A robot's spine is two upright plates that need tying together at the front; a similar tie closes the back at y +40. Measure from the middle of the waist's pitch axis: x sideways, y back, z up the spine.

The plates are 8 mm thick, centred at x ±66. Their milled front edges lie at y −40 and are free from z 90 to 240. They have M4 threads at z 102 and 228 and take 4 mm dowels at z 114 and 216. When the robot bows and holds a loaded arm out sideways, the spine is twisted by about 16 N m. The right plate is fixed to the waist's pitch drive; the left one only turns on a bearing there, and carries the chest's pitch drive. So in a full bow with both loaded arms level, up to 89 N m about the pitch axis must cross from the left plate to the right one through the two ties. The belly shell hangs in front on four M3 screws put in from behind, at x ±44, z 108 and 208. A cable tie's M3 screw goes in at x −17, z 220. We need ten a year, for use indoors.

Two loose plates twist easily; closed front and back they make a box. In a box 132 × 84 mm, 16 N m gives a shear flow of 16,000 / (2 × 132 × 84) = 0.72 N/mm, or 95 N across this web. The bow asks far more: 89 N m on two ties 84 mm apart puts 89,000 / 84 = 1,060 N up one and down the other. The bands above and below this web's window take 530 N each and bend by 530 × 48 = 25,400 N mm; on 4 × 43² / 6 = 1,230 mm³ that is 21 N/mm². The 24 mm bands at its sides bear more: each passes on 690 N sideways between its upper and lower dowel and bends by 690 × 32 = 22,000 N mm; on 4 × 24² / 6 = 384 mm³ that is 57 N/mm², and 6061-T6 yields at about 275. A flat 4 mm sheet of it is ample for that, so the part is a laser-cut plate with no bends.

It measures 144 × 150 mm and overlaps the outside of each spine plate by 2 mm. Four dowels carry the shear, in holes reamed together with the edges once the frame is screwed up square. In the bow each takes 530 N upright and 1,060 × 132 / (2 × 102) = 690 N sideways, together 870 N, which presses on the 4 mm sheet with 54 N/mm². The M4 screws have 4.5 mm holes and only clamp. A 96 × 64 mm window in the middle takes out about 65 g and leaves bands of 43 mm above and below and 24 mm at the sides.

The belly shell's screws get plain 3.4 mm holes. The cable tie's M3 thread is tapped straight into the sheet.

CAD program (CadQuery, mm):

```python
"""Front spine web."""

import cadquery as cq

WAIST_Z = 757
CLEAR = {2: 2.4, 2.5: 2.9, 3: 3.4, 4: 4.5, 5: 5.5, 6: 6.6, 8: 9}
SLIP = 0.02
DOWEL = 4
CROSS_X = 53
CROSS_T = 8
SPINE_X = CROSS_X + CROSS_T + 1
SPINE_T = 8
SPINE_Y = 40
SPINE_WEB_T, SPINE_WEB_Z, SPINE_SCREWS_Z, SPINE_DOWELS_Z = 4, (90, 240), (102, 228), (114, 216)
ABDOMEN_SCREWS = [(x, z) for x in (-44, 44) for z in (865, 965)]
SPINE_TIES = [(-17, 220)]


def both(v):
    return -v, v


SPINE_SCREWS, SPINE_DOWELS = ([(x, z) for x in both(SPINE_X + SPINE_T / 2) for z in heights] for heights in (SPINE_SCREWS_Z, SPINE_DOWELS_Z))


def across_y(z=0):
    """A sketch plane (x, z) on the web's inner face; it looks toward -y."""
    return cq.Workplane("XZ", origin=(0, -SPINE_Y, z))


def plate(width, height, radius):
    return (
        across_y(sum(SPINE_WEB_Z) / 2)
        .rect(width, height)
        .extrude(SPINE_WEB_T)
        .edges("|Y")
        .fillet(radius)
    )


def drills(points, d):
    return across_y().pushPoints(points).circle(d / 2).extrude(SPINE_WEB_T)


def make_spine_web():
    return (
        plate(2 * (SPINE_X + SPINE_T + 2), SPINE_WEB_Z[1] - SPINE_WEB_Z[0], 6)
        .cut(plate(96, 64, 14))
        .cut(drills(SPINE_SCREWS, CLEAR[4]))
        .cut(drills(SPINE_DOWELS, DOWEL + SLIP))
        .cut(drills([(x, z - WAIST_Z) for x, z in ABDOMEN_SCREWS], CLEAR[3]))
        .cut(drills(SPINE_TIES, 3))
    )


result = make_spine_web()
```
